One lid has to close both towers of the robot and come off without dismantling the mast between them. Millimetres: x from the centre line, y back from the tower fronts, z from the bench.

The shell's rim is at z 154, 200 wide, back to y 82, walls 2 thick, rear corners cut 16 x 6. The front panel fills y 0 to 2. Screws: M2.5 from above at (±94, 6.5), seat at z 151; M3 through the rear wall at x ±74, z 148. The mast is 50 wide and ends at y 75.5; a carriage 67 wide runs up and down ahead of it. Two warning lights with 9 mm spigots sit at (±84.5, 13.5). A battery's top, 23 wide and 55 along y, is at z 150.5 under (−51.5, 45.5), to be held by a foam pad. Hands lean on it with 30 N. Yearly need: 50.

To pass the mast, the lid is a U, open to the front: lift it, then draw it back. The opening is 75 mm wide, 4 mm clear of the carriage on each side. PA12 printed in powder forms lips, lugs and bridge in one piece without a mould.

Only a 3 mm strip of the plate is left behind the opening. So a bridge 3.7 mm thick and 12 mm high hangs under it and ties the halves together, 0.5 mm behind the mast and inside the rear wall.

The plate is 2 mm thick. A lip 1.6 mm thick locates it inside the walls with 0.3 mm of play, and ribs stiffen the edges along the opening. The front screws only hold down, so they have 3.3 mm holes and sunk heads. Two lugs take inserts for the rear screws. The lights' spigots drop into 9.3 mm bores with a lead-in. Over the pad the underside stays flat, 3.5 mm above the battery. The ribs stand right at the edges of the opening, x ±37.5 to ±39.1, where they pass 0.9 mm beside the battery and join the lip at the front. Further out, at x −41.5 to −43.1, a rib would run over the battery's inner edge with only 0.8 mm of air, and a hand's 30 N on that edge bends it further than that, so the rib would press on the battery.

CAD program (build123d, mm):

```python
"""Tower lid. One lid over both towers, open to the front, so that it comes off past the mast."""

from build123d import *

BODY_W = 200
BODY_FRONT = -208
BODY_REAR = 82
FRONT_R = 10
REAR_CUT = (16, 6)  # the rear corners are cut back so far across and along
REAR_R = 5
WALL = 2
INNER_REAR = BODY_REAR - WALL
TOWER_Z = 156
WELL_W = 75
WELL_REAR = 79
PLAY = 0.3  # between prints that locate each other
LEAD_IN = 0.4
RIB = 1.6
RIB_H = 3
POST_D = 8
LID_SCREWS = [(s * 94, 6.5) for s in (1, -1)]
SINK = 2.6  # counterbore of the M2.5 cap screws
SINK_D = 5.3  # its diameter, which leaves the head no less room than the hole leaves the shank
COVER_HOLE = 3.3  # for the lid's M2.5 screws: 0.4 all round takes up the scatter of two large prints
LID_LUGS = (74, -74)
LID_LUG_Z = 148
LID_BRIDGE = (3.7, 12, 16, 8)  # thickness, height, drop under the lid, width of its hangers
BEACONS = [(s * 84.5, 13.5) for s in (1, -1)]
BEACON_D = 13
BEACON_SPIGOT = (9, 5)
INSERT_HOLE = {2.5: 3.5, 3: 4, 4: 5.6}  # for heat-set inserts
UP = (Align.CENTER, Align.CENTER, Align.MIN)
DOWN = (Align.CENTER, Align.CENTER, Align.MAX)
Y = Vector(0, 1, 0)
Z = Vector(0, 0, 1)
SIDES = (1, -1)


def facing(point, way, x_dir=None):
    """A place at point whose z axis looks along way."""
    return Location(Plane(Vector(point), x_dir=x_dir, z_dir=Vector(way)))


def block(xs, ys, zs, mode=Mode.ADD):
    """A box between two values on each axis."""
    with Locations((sum(xs) / 2, sum(ys) / 2, sum(zs) / 2)):
        Box(abs(xs[1] - xs[0]), abs(ys[1] - ys[0]), abs(zs[1] - zs[0]), mode=mode)


def across(width):
    return -width / 2, width / 2


def bores(points, way, d, depth, lead=0.0):
    """Flat-bottomed holes into the face that looks along way, with a lead-in."""
    with Locations(*[facing(p, way) for p in points]):
        Cylinder(d / 2, depth, align=DOWN, mode=Mode.SUBTRACT)
        if lead:
            Cone(d / 2, d / 2 + lead, lead, align=DOWN, mode=Mode.SUBTRACT)


def posts(points, way, d, height):
    with Locations(*[facing(p, way) for p in points]):
        Cylinder(d / 2, height, align=UP)


def insert_holes(points, way, d, depth):
    """Seats of heat-set inserts for a thread of d."""
    bores(points, way, INSERT_HOLE[d], depth, 0.3)


def plan(inset=0.0):
    """The body's outline from above."""
    half, (cut_x, cut_y) = BODY_W / 2, REAR_CUT
    with BuildSketch() as outline:
        Polygon((-half, BODY_FRONT), (half, BODY_FRONT), (half, BODY_REAR - cut_y), (half - cut_x, BODY_REAR), (cut_x - half, BODY_REAR), (-half, BODY_REAR - cut_y), align=None)
        fillet(outline.vertices().filter_by(lambda v: v.Y > 0), REAR_R)
        fillet(outline.vertices().group_by(Axis.Y)[0], FRONT_R)
        if inset:
            offset(amount=-inset)
    return outline.sketch


def sunk_bosses(points, top):
    """Bosses under a lid with counterbored holes for M2.5 cap screws."""
    posts([(x, y, top - WALL) for x, y in points], -Z, POST_D - 3 * PLAY, RIB_H)
    bores([(x, y, top) for x, y in points], Z, COVER_HOLE, WALL + RIB_H)
    bores([(x, y, top) for x, y in points], Z, SINK_D, SINK)


under, (thick, high, drop, hanger) = TOWER_Z - WALL, LID_BRIDGE
with BuildPart() as lid:
    for inset, mode in ((WALL + PLAY, Mode.ADD), (WALL + PLAY + RIB, Mode.SUBTRACT)):  # a lip inside the walls
        with BuildSketch(Plane.XY.offset(under)):
            add(plan(inset))
            with Locations((0, inset)):
                Rectangle(BODY_W, BODY_REAR, align=(Align.CENTER, Align.MIN), mode=Mode.INTERSECT)
        extrude(amount=PLAY - RIB_H, mode=mode)
    block(across(WELL_W), (0, BODY_REAR), (0, under), Mode.SUBTRACT)
    for s in SIDES:  # ribs at the very edges of the well, where they pass beside the battery
        block((s * WELL_W / 2, s * (WELL_W / 2 + RIB)), (WALL + PLAY, INNER_REAR - PLAY), (under + PLAY - RIB_H, under))
    with BuildSketch(Plane.XZ.offset(PLAY - INNER_REAR)):  # a bridge behind the mast ties its two halves together
        with Locations((0, under)):
            Rectangle(WELL_W + 2 * hanger, drop + high, align=(Align.CENTER, Align.MAX))
            RectangleRounded(WELL_W, 2 * drop, 4, mode=Mode.SUBTRACT)
    extrude(amount=thick)
    extrude(Pos(0, 0, under) * plan(), WALL)
    block(across(BODY_W), (BODY_FRONT, 0), (0, TOWER_Z), Mode.SUBTRACT)
    block(across(WELL_W), (0, WELL_REAR), (under, TOWER_Z), Mode.SUBTRACT)
    sunk_bosses(LID_SCREWS, TOWER_Z)
    posts([(x, y, under) for x, y in BEACONS], -Z, BEACON_D - 1, RIB_H - PLAY)
    bores([(x, y, TOWER_Z) for x, y in BEACONS], Z, BEACON_SPIGOT[0] + PLAY, WALL + RIB_H, LEAD_IN)
    for x in LID_LUGS:
        block((x - POST_D / 2, x + POST_D / 2), (INNER_REAR - 7, INNER_REAR), (LID_LUG_Z - POST_D / 2, under))
    insert_holes([(x, INNER_REAR, LID_LUG_Z) for x in LID_LUGS], Y, 3, 5.5)

result = lid.part
```
